Close the outer half of a drone arm from below and give the drone its foot. We need four per drone, 120,000 a year.

Take x from the arm's pivot and z from the ground. The arm's channel is 8.6 mm wide with its mouth at z 30.3. At x 42 it opens into a round motor pod, whose bore is 19.8 mm across at the mouth and 19.5 mm at z 44.8. The pod's rim, also at z 30.3, is 22 mm across outside and can take the landing. Motor screw heads hang down to z 42.4. Wires enter the pod from the channel and must pass. Another lid ends at x 18.9; leave room for a 0.5 mm moulding stub on it at y 1.8. A boss at x 26 ends at z 32.9 and takes a 1.4 mm screw, whose 2.7 mm head must lie flush.

The foot stands on z 0. When folded, the next arm's pod axis is 23 mm away, so stay within 11.5 mm of your own.

Worst loads: 21 N upward in a landing, and 14 N toward the pivot at z 2.

A knock on the foot is the hard case: 14 N × 28.3 mm = 396 N mm at the arm's underside, more than one small screw should carry. So the cover plugs into the pod. A round spigot, 9 mm high and about 1 mm thick, fits the bore with 0.1 mm of play and hands the moment to the pod's wall as a couple of about 44 N. It is cut open toward the channel for the wires. One screw then only keeps the cover up.

Lid, spigot and leg are a single ABS moulding that pulls straight down. The leg stands near the pod's outer edge. It measures 6.7 x 9 mm at the top and tapers to 78 % at the foot; the knock stresses its root to about 9 MPa. A core from above hollows it down to z 3.2, which keeps its walls from sinking.

Three round bumps of 0.9 mm radius form the sole. The lid is 1.6 mm thick, with a 0.5 mm pocket in its end for the neighbour's stub.

The model, in CadQuery:

```python
"""Arm cover with leg."""

import math
import cadquery as cq

BOSS_DRAFT = 0.6
ARM_L = 42  # pivot to rotor
ARM_Z = (30.3, 38.6)
ARM_W = 11
ARM_WALL = 1.2
POD_FLOOR = (44.8, 46)
POD_BORE = 9.75
COVER_T, COVER_PLAY = 1.6, 0.1
COVER_SPLIT, SPIGOT_H, SPIGOT_WALL, SPIGOT_GAP = 19, 9, 1.1, -5  # the leg plugs into the pod
GATE_Y, GATE_POCKET = 1.8, (0.5, 2.6)  # each cover is gated off its end's middle, and the stub stands in the other's pocket: depth, width
COVER_SCREWS, COVER_SEAT, COVER_WELL_TOP = (12, 26), 31.8, 32.9
LEG = [(4.3, 3), (10, 4.5), (11, 0)]  # from the rotor's axis: inner corner, outer corner, crown
LEG_TAPER, LEG_CENTRE, FOOT_R = 0.78, 7.7, 0.9
LEG_CORE_X, LEG_CORE, LEG_CORE_Z = 7.1, (2.4, 3.5), 3.2
FOOT_Z, FOOT_PITCH = 0.6, 2
CLEAR = 1.6
WELL = 3
WELL_D = 5


def tan(degrees):
    return math.tan(math.radians(degrees))


def peg(at, d, root, tip, draft=BOSS_DRAFT):
    """A round boss, or the pin that forms a hole, along z from root to tip; d is its diameter at the tip."""
    base, up, h = cq.Vector(at[0], at[1], root), cq.Vector(0, 0, math.copysign(1, tip - root)), abs(tip - root)
    if draft:
        return cq.Workplane(obj=cq.Solid.makeCone(d / 2 + h * tan(draft), d / 2, h, base, up))
    return cq.Workplane(obj=cq.Solid.makeCylinder(d / 2, h, base, up))


def pad(xs, ys, root, tip, draft=BOSS_DRAFT, r=0):
    """A rectangular rib or pocket along z from root to tip, with its sizes at the tip and corners of radius r."""
    grow = abs(tip - root) * tan(draft)
    outline = cq.Sketch().rect(abs(xs[1] - xs[0]) + 2 * grow, abs(ys[1] - ys[0]) + 2 * grow)
    if r:
        outline = outline.vertices().fillet(r + grow).reset()
    return (
        cq.Workplane("XY", origin=(sum(xs) / 2, sum(ys) / 2, root))
        .placeSketch(outline)
        .extrude(tip - root, taper=draft)
    )


def about(centre, size):
    return centre - size / 2, centre + size / 2


def leg_section(z):
    k = LEG_TAPER + (1 - LEG_TAPER) * (z - FOOT_Z) / (ARM_Z[0] - FOOT_Z)
    (x0, y0), (x1, y1), (x2, _) = [(ARM_L + LEG_CENTRE + (x - LEG_CENTRE) * k, y * k) for x, y in LEG]
    return (
        cq.Sketch()
        .segment((x1, y1), (x0, y0))
        .segment((x0, y0), (x0, -y0))
        .segment((x0, -y0), (x1, -y1))
        .arc((x1, -y1), (x2, 0), (x1, y1))
        .assemble()
        .vertices()
        .fillet(0.5)
        .reset()
        .moved(cq.Location(cq.Vector(0, 0, z)))
    )


def channel_lid(xs, screw, pocket_y):
    """The part of the arm's underside between two places, with its screw's well and a pocket for its neighbour's gate stub."""
    under, at = ARM_Z[0], (screw, 0)
    pocket = about(COVER_SPLIT, 2 * (COVER_PLAY + GATE_POCKET[0])), about(pocket_y, GATE_POCKET[1])
    return (
        pad(xs, about(0, ARM_W - 2 * (ARM_WALL + COVER_PLAY)), under, under + COVER_T, 0)
        .cut(pad(*pocket, under, under + COVER_T, 0, 0.4))
        .union(peg(at, WELL_D, under + COVER_T, COVER_WELL_TOP, 0))
        .cut(peg(at, WELL, under, COVER_SEAT, 0))
        .cut(peg(at, CLEAR, under, COVER_WELL_TOP, 0))
    )


pod, under, floor, top = (ARM_L, 0), ARM_Z[0], ARM_Z[0] + COVER_T, ARM_Z[0] + SPIGOT_H
r = POD_BORE + (POD_FLOOR[0] - top) * tan(BOSS_DRAFT) - COVER_PLAY

# it hands a knock on the leg to the pod's wall, and is open toward the wires
spigot = (
    peg(pod, 2 * r, under, top)
    .faces(">Z")
    .edges()
    .chamfer(0.3)
    .cut(peg(pod, 2 * (r + 0.1 - SPIGOT_WALL), top, floor))
    .cut(pad((0, ARM_L + SPIGOT_GAP), about(0, 30), top, floor))
)
for s in (-1, 1):
    spigot = spigot.union(pad((ARM_L + LEG[0][0], ARM_L + r - 0.9), about(s * 2.75, SPIGOT_WALL), floor, top - 2))

leg = cq.Workplane("XY").placeSketch(leg_section(FOOT_Z), leg_section(under)).loft(ruled=True)
feet = (
    cq.Workplane("XY", origin=(ARM_L + LEG_CENTRE + 0.4, 0, FOOT_R))
    .pushPoints([(0, k * FOOT_PITCH) for k in (-1, 0, 1)])
    .sphere(FOOT_R)
)
cover = (
    channel_lid((COVER_SPLIT + COVER_PLAY, ARM_L), COVER_SCREWS[1], GATE_Y)
    .union(spigot)
    .union(leg)
    .union(feet)
    .cut(pad(about(ARM_L + LEG_CORE_X, LEG_CORE[0]), about(0, LEG_CORE[1]), floor, LEG_CORE_Z, BOSS_DRAFT, 1.1))
)

result = cover
```
